This propeller turns anticlockwise, seen from above, on a direct-drive drone motor, and lifts 10 N in hover but must bear 65 N of lift and 1.27 N m of torque. Measured up from the motor's seat, its hub fits a 5.95 mm shaft whose M6 thread runs from 11.5 to 23.5 mm and takes a flanged locknut 9.1 mm high, while metal teeth on the seat, between radius 8 and 11 mm, bite into its underside. The next motor's axis is 341 mm away and carries a disc of the same size, the arm lies 36 mm below the seat, and 4,000 are needed a year for outdoor use.

Hover power falls as the disc grows, so I use nearly all the room: 330 mm, which leaves 11 mm to the next disc.

Three twisted blades are moulded in one piece with the hub in glass-filled nylon. The chord is about 29 mm at its widest, and the pitch is near 190 mm over the outer half. Thickness, square to the chord, falls from 3.9 mm at the root to 1.1 at the tip.

The hub is 13 mm high. That covers the start of the thread by 1.5 mm, so the nut clamps the hub, and the shaft still stands 1.4 mm out of the nut. Nine pockets from below keep the hub's inner and outer walls near 2.3 mm, so it cools more evenly, and leave solid plastic outside them for the teeth.

The weak place is the blade's neck. At 65 N each blade carries 22 N about 115 mm out, which by itself would put roughly 130 MPa into the section beside the hub. Damp nylon bears about 100. The pull of the spinning, upswept blades takes back part of the bending, but this needs a proof test.

The part in FreeCAD (millimetres):

```python
"""Propeller CCW."""

import math
import FreeCAD as App
import Part
from FreeCAD import Vector

PROP_HUB_D, PROP_HUB_H, PROP_BORE = 22, 13, 6
BLADES, BLADE_Z, CONING, BLADE_EDGE, PROP_DRAFT = 3, 5.5, 5, 0.8, 1
BLADE_ROWS = [  # radius, leading edge, trailing edge, rise from the one to the other, thickness
    (7, 4.5, -4.5, 3, 4.2), (13, 6, -6.5, 5, 4.2), (20, 8.5, -10, 8, 4.2), (30, 11, -13, 10.5, 4.1),
    (45, 12, -14.5, 11.5, 3.9), (60, 13, -14, 11, 3.6), (80, 13.5, -12.5, 9.5, 3.2), (100, 13.5, -10.5, 7.5, 2.8),
    (120, 12.5, -8.5, 5.5, 2.3), (140, 10, -6.5, 3.5, 1.8), (153, 7.5, -5, 2.3, 1.5), (161, 5.5, -4, 1.6, 1.2),
    (165, 3, -2.5, 0.9, 1.1)]
AEROFOIL = [(0, 0, 0), (0.1, 0.55, 0.17), (0.3, 0.8, 0.2), (0.5, 0.72, 0.13), (0.75, 0.42, 0.05), (1, 0, 0)]  # along the chord, above, below
HUB_POCKETS, HUB_POCKET_AT, HUB_POCKET_D, HUB_POCKET_H = 9, 7, 3.4, 10


def chord_line(row, hand):
    """Leading and trailing edge of a blade section."""
    radius, lead, trail, rise, _ = row
    middle = BLADE_Z + CONING * (radius / BLADE_ROWS[-1][0]) ** 2
    return Vector(radius, hand * lead, middle + rise / 2), Vector(radius, hand * trail, middle - rise / 2)


def spline(points, parameters):
    curve = Part.BSplineCurve()
    curve.interpolate(Points=points, Parameters=parameters)
    return curve.toShape()


def blade(hand):
    sections = []
    for row in BLADE_ROWS:
        (lead, trail), swell = chord_line(row, hand), row[4] - BLADE_EDGE
        upper = [lead + (trail - lead) * t + Vector(0, 0, BLADE_EDGE / 2 + swell * above) for t, above, _ in AEROFOIL]
        lower = [lead + (trail - lead) * t - Vector(0, 0, BLADE_EDGE / 2 + swell * below) for t, _, below in AEROFOIL]
        sections.append(Part.Wire([
            spline(upper, [t for t, _, _ in AEROFOIL]),
            Part.LineSegment(upper[-1], lower[-1]).toShape(),
            spline(lower[::-1], [1 - t for t, _, _ in AEROFOIL[::-1]]),
            Part.LineSegment(lower[0], upper[0]).toShape()]))
    return Part.makeLoft(sections, True, False, False, 8)  # solid, smooth, open, up to degree 8


def make_propeller(hand):
    rim, lean, vane = PROP_HUB_D / 2, math.tan(math.radians(PROP_DRAFT)), blade(hand)
    top_h = PROP_HUB_H - BLADE_Z
    hub_bottom = Part.makeCone(rim - lean * BLADE_Z, rim, BLADE_Z)
    hub_top = Part.makeCone(rim, rim - lean * top_h, top_h, Vector(0, 0, BLADE_Z))
    hub = hub_bottom.fuse(hub_top).removeSplitter()
    vanes = [vane.rotated(Vector(0, 0, 0), Vector(0, 0, 1), i * 360 / BLADES) for i in range(BLADES)]
    propeller = hub.multiFuse(vanes).removeSplitter()

    holes = [Part.makeCylinder(PROP_BORE / 2, PROP_HUB_H + 2, Vector(0, 0, -1))]
    for i in range(HUB_POCKETS):
        a = 2 * math.pi * i / HUB_POCKETS
        at = Vector(HUB_POCKET_AT * math.cos(a), HUB_POCKET_AT * math.sin(a), 0)
        holes.append(Part.makeCone(HUB_POCKET_D / 2, HUB_POCKET_D / 2 - lean * HUB_POCKET_H, HUB_POCKET_H, at))
    return propeller.cut(holes)


result = make_propeller(1)
Part.show(result)
```
